- One block of buoyancy for the middle of an underwater skid; at least 3.3 kgf of net lift in seawater, down to 600 m.
- Datum: the forward bolt hole, on the base plate's top face. The second hole is 165 mm aft, on the centre line.
- Bolts: M8 x 120 from above, with washers 24 mm across and 2 mm thick. They pass the 20 mm plate into nuts 9.4 mm high.
- Overhead: a floor, 128 mm above the plate.
- Ahead: another block ends 85 mm forward of the datum.
- To starboard: a pillar's face is 86 mm from the centre line.
- Two vertical water jets, 124 mm across, pass 148 mm to either side and 240 mm aft of the datum. Keep them free.
- The skid is knocked about on deck. 12 a year.

Lift comes from volume, so the block fills the room it has: 168 mm wide, 285 long and 116 high. That leaves 2 mm to the pillar, 5 mm to the block ahead and 12 mm under the floor. Its aft end stops 205 mm behind the datum, outside both jets.

Syntactic foam of 350 kg/m³ withstands 600 m. About 5.46 litres remain after the holes and rounds, and 5.46 × (1.025 − 0.35) gives 3.7 kgf.

The washers sit 86 mm up, in 28 mm counterbores. Washer, foam, plate and nut add up to 117.4 mm, which suits the 120 mm bolt and buries its head 20 mm below the top. The bolts pass through 11 mm holes.

Foam mills fast and needs no mould at this volume. The upright corners are rounded to 14 mm and the top edges to 10 mm, because sharp foam chips. Sealer closes the cut cells before paint.

The model, in build123d:

```python
"""Centre float. The origin lies on the plate's top face, 190 mm aft of the datum hole; x runs to port, y aft and z up."""

import math
from build123d import *

Z = Vector(0, 0, 1)
FOOT = (Align.CENTER, Align.CENTER, Align.MIN)
DRILL_POINT = 140
FLOAT_EDGE = 10
CENTRE_BLOCK, CENTRE_BOLTS = (-84, 84, -270, 15, 116), [(0, -190), (0, -25)]  # between the vertical jets
BLOCK_SEAT = 86  # the bolts' washers lie this high in the foam


def outline(points):
    """A closed sketch through corners (u, v), or (u, v, radius) where one is rounded."""
    with BuildSketch() as sketch:
        Polygon(*[p[:2] for p in points], align=None)
        for u, v, radius in (p for p in points if len(p) == 3):
            fillet(sketch.vertices().sort_by_distance((u, v, 0))[0], radius)
    return sketch.sketch


def window(u0, u1, v0, v1, radius=12):
    return outline([(u0, v0, radius), (u1, v0, radius), (u1, v1, radius), (u0, v1, radius)])


def boss(spots, way, d, length, mode=Mode.ADD):
    with Locations(*[Plane(spot, z_dir=way) for spot in spots]):
        Cylinder(d / 2, length, align=FOOT, mode=mode)


def drill(spots, way, d, depth, point=False):
    boss(spots, way, d, depth, Mode.SUBTRACT)
    if point:
        with Locations(*[Plane(Vector(spot) + way * depth, z_dir=way) for spot in spots]):
            Cone(d / 2, 0, d / 2 / math.tan(math.radians(DRILL_POINT / 2)), align=FOOT, mode=Mode.SUBTRACT)


size = CENTRE_BLOCK
bolts = CENTRE_BOLTS

with BuildPart() as foam:
    extrude(window(*size[:4], 14), size[4])
    fillet(foam.edges().group_by(Axis.Z)[-1], FLOAT_EDGE)
    drill(bolts, Z, 11, size[4])
    drill([(*p, BLOCK_SEAT) for p in bolts], Z, 28, size[4])

result = foam.part
```
